A servo motor turning at up to 18,500 rpm needs a pinion to drive a 49-tooth wheel of module 0.3, shifted inward by 0.45 module, at 9 mm centres. Above the end of the motor's nose, its 2.00 mm shaft stands 2.1 mm high and is knurled to 2.04 mm over the last 2 mm; the wheel's face spans heights 0.9 to 1.9, and a fixed arch leaves 5.6 mm of width and closes at 2.4. Stall torque is 8.5 mN m, our smallest reamer is 2 mm, and 30,000 pinions are wanted yearly.

With 5 N at the pitch radius (8.5 mN m over 1.65 mm), this gear doesn't need steel. Brass C360 turns and hobs cleanly, and it gives a little as the knurled shaft is pressed in.

The centre distance sets 11 teeth. What I have to watch is the metal between tooth root and bore. The shaft can't be thinner than our reamer, so the bore is 2.00 mm. With the teeth shifted outward by 0.45 module the root circle is 2.82 mm, which leaves 0.41 mm. Ten teeth would leave 0.26.

The pinion is a plain toothed cylinder, 2 mm long and 4.08 mm over the tips. It covers the knurl, clears the motor's nose by 0.1 mm and the arch above by 0.3 mm, and reaches past both sides of the wheel's face, so small errors in height cost no tooth contact.

The model, in FreeCAD:

```python
"""Motor pinion; z = 0 is its lower end, 0.1 above the end of the motor's nose."""

import math
import FreeCAD as App
import Part
from FreeCAD import Vector

PRESSURE_ANGLE, SHIFT, PINION_ADDENDUM, BACKLASH = 20, 0.45, 0.85, 0.02


class Gear:
    def __init__(self, teeth, module, shift, addendum=1, thinned=BACKLASH):
        self.teeth = teeth
        self.module = module
        self.shift = shift
        self.addendum = addendum
        self.thinned = thinned

    @property
    def pitch_r(self):
        return self.teeth * self.module / 2

    @property
    def tip_r(self):
        return self.pitch_r + self.module * (self.addendum + self.shift)

    @property
    def root_r(self):
        return self.pitch_r - self.module * (1.25 - self.shift)


MOTOR_PINION = Gear(11, 0.3, SHIFT, PINION_ADDENDUM)
EDGE = 0.1
AXLE_D = 2  # the size of the smallest reamer
CLOSE_BORE = AXLE_D
MOTOR_PINION_L = 2


def polar(r, angle):
    return Vector(r * math.cos(math.radians(angle)), r * math.sin(math.radians(angle)), 0)


def half_section(points):
    """The (radius, z) outline of a round piece, ready to revolve about z."""
    return Part.Face(Part.makePolygon([Vector(r, 0, z) for r, z in points + points[:1]]))


def bore_profile(d, z0, z1, mouth=EDGE):
    """A through hole with both mouths chamfered, from the top down."""
    return [(d / 2 + mouth, z1), (d / 2, z1 - mouth), (d / 2, z0 + mouth), (d / 2 + mouth, z0)]


def tooth_gaps(gear):
    """The gaps between involute teeth; a tooth is centred on +x."""
    alpha = math.radians(PRESSURE_ANGLE)
    base_r = gear.pitch_r * math.cos(alpha)
    thickness = gear.module * (math.pi / 2 + 2 * gear.shift * math.tan(alpha)) - gear.thinned
    involute = lambda a: math.tan(a) - a
    half_gap = lambda r: 180 / gear.teeth - math.degrees(thickness / (2 * gear.pitch_r) + involute(alpha) - involute(math.acos(min(1, base_r / r))))
    start, end = max(base_r, gear.root_r), gear.tip_r + 0.02
    lower, upper = [[polar(r, side * half_gap(r)) for r in (start, (start + end) / 2, end)] for side in (-1, 1)]
    root = [polar(gear.root_r, side * half_gap(start)) for side in (1, 0, -1)]
    edges = [Part.Arc(upper[2], upper[1], upper[0]).toShape()]
    if start > gear.root_r:
        edges.append(Part.makeLine(upper[0], root[0]))
    edges.append(Part.Arc(*root).toShape())
    if start > gear.root_r:
        edges.append(Part.makeLine(root[2], lower[0]))
    edges.append(Part.Arc(*lower).toShape())
    tip = Vector(end + gear.module, 0, 0)
    edges += [Part.makeLine(lower[2], tip), Part.makeLine(tip, upper[2])]
    gap = Part.Face(Part.Wire(edges))
    return [gap.rotated(Vector(0, 0, 0), Vector(0, 0, 1), (i + 0.5) * 360 / gear.teeth) for i in range(gear.teeth)]


def disc_profile(r, length):
    """A plain round blank with broken edges, from z = 0 up."""
    return [(r - EDGE, 0), (r, EDGE), (r, length - EDGE), (r - EDGE, length)]


gear = MOTOR_PINION
profile = disc_profile(MOTOR_PINION.tip_r, MOTOR_PINION_L)
bore = CLOSE_BORE

length = profile[-1][1]
piece = half_section(profile + bore_profile(bore, 0, length)).revolve(Vector(0, 0, 0), Vector(0, 0, 1), 360)
# the seam of the blank lies in a gap, so that no tooth is split
piece = piece.rotated(Vector(0, 0, 0), Vector(0, 0, 1), 180 / gear.teeth)
piece = piece.cut([gap.extrude(Vector(0, 0, length)) for gap in tooth_gaps(gear)])

result = piece
Part.show(result)
```
